Design the warm ceiling above the plate in a microplate reader. It has to run warmer than the plate, so that lids stay clear in a chamber at up to 55 °C.

Take x from the centre line and y rearward from the front panel's inner face; the rear panel's is at y 424. The ceiling lies on side walls 6.35 mm thick, centred at x ±151.2. Insulating strips 12 mm wide press on it there, with M3 screws at y 30, 200 and 390. Foam and a cold bench follow above.

Two foil heaters, 200 x 60 mm and 24 W each, are glued on top, centred at x 15, y 85 and 230. Light beams 15.9 mm wide come down at x 46, y 132 and 174. Injector tips need 8 mm openings at x 19, y 123 and 141. An 8 mm sensor passes at x 54, y 372. Lidded plates travel 3 mm below the walls' tops. Yearly need: 400.

The heaters cover 24,000 of some 133,000 mm², or 18%. The rest must be warmed by conduction, which calls for aluminium. Sheet of 1.52 mm is stiff enough: over the 296 mm between the walls it sags about 0.2 mm under its own weight, and the plates pass 3 mm below.

The outline is 314.4 x 423.4 mm. In width it reaches the outer edges of the insulating strips, so they bear on it fully. In length it stays 0.3 mm short of each end panel, so that those can pull up against the side walls.

The openings must follow what passes: 16 mm for the beams, 8 mm for the injector tips, 9 mm round the sensor and 3.4 mm for the six screws. At the places given above, all lie clear of the heaters; the nearest edge is 4 mm away. All eleven go right through the sheet: a blank one couldn't be screwed down, and would block the beams, the tips and the sensor. The sheet is laser-cut flat and anodised black, since it faces the plate during measurement.

The part in build123d (millimetres):

```python
"""Roof. Here y = 0 lies 200 mm behind the front panel's inner face; z runs up from the underside. HOLES lists the openings, each cut down from the upper face."""

from build123d import *

PLATE = 6.35
SHEET = 1.52
CHAMBER_X = 148
CHAMBER_FRONT = -200
CHAMBER_REAR = 224
WALL_X = CHAMBER_X + PLATE / 2
CUT = Mode.SUBTRACT
# Diameters of the openings, and their places in x and y
OPENINGS = [(16, [(46, -68), (46, -26)]),  # light beams
            (8, [(19, -77), (19, -59)]),  # injector tips
            (9, [(54, 172)]),  # sensor
            (3.4, [(s * WALL_X, y) for s in (-1, 1) for y in (-170, 0, 190)])]  # M3 screws
HOLES = {"Roof": [{"at": (x, y, SHEET), "along": (0, 0, -1), "d": d, "depth": SHEET} for d, places in OPENINGS for x, y in places]}


def cut_holes(piece):
    """Cuts the noted holes into the part that is being built."""
    drills = []
    for h in HOLES[piece]:
        plane = Plane(h["at"], z_dir=h["along"])
        drills.append(Solid.make_cylinder(h.get("ream", h["d"]) / 2, h["depth"], plane))
        if "tap" in h:
            drills.append(Solid.make_cylinder(h["tap"] / 2, h["tap_depth"], plane))
    add(drills, mode=CUT)


def rect(x0, x1, y0, y1, r=0, mode=Mode.ADD):
    with Locations(((x0 + x1) / 2, (y0 + y1) / 2)):
        RectangleRounded(x1 - x0, y1 - y0, r, mode=mode) if r else Rectangle(x1 - x0, y1 - y0, mode=mode)


with BuildPart() as part:
    with BuildSketch():
        rect(-WALL_X - 6, WALL_X + 6, CHAMBER_FRONT + 0.3, CHAMBER_REAR - 0.3, 2)
    extrude(amount=SHEET)
    cut_holes("Roof")

result = part.part
```
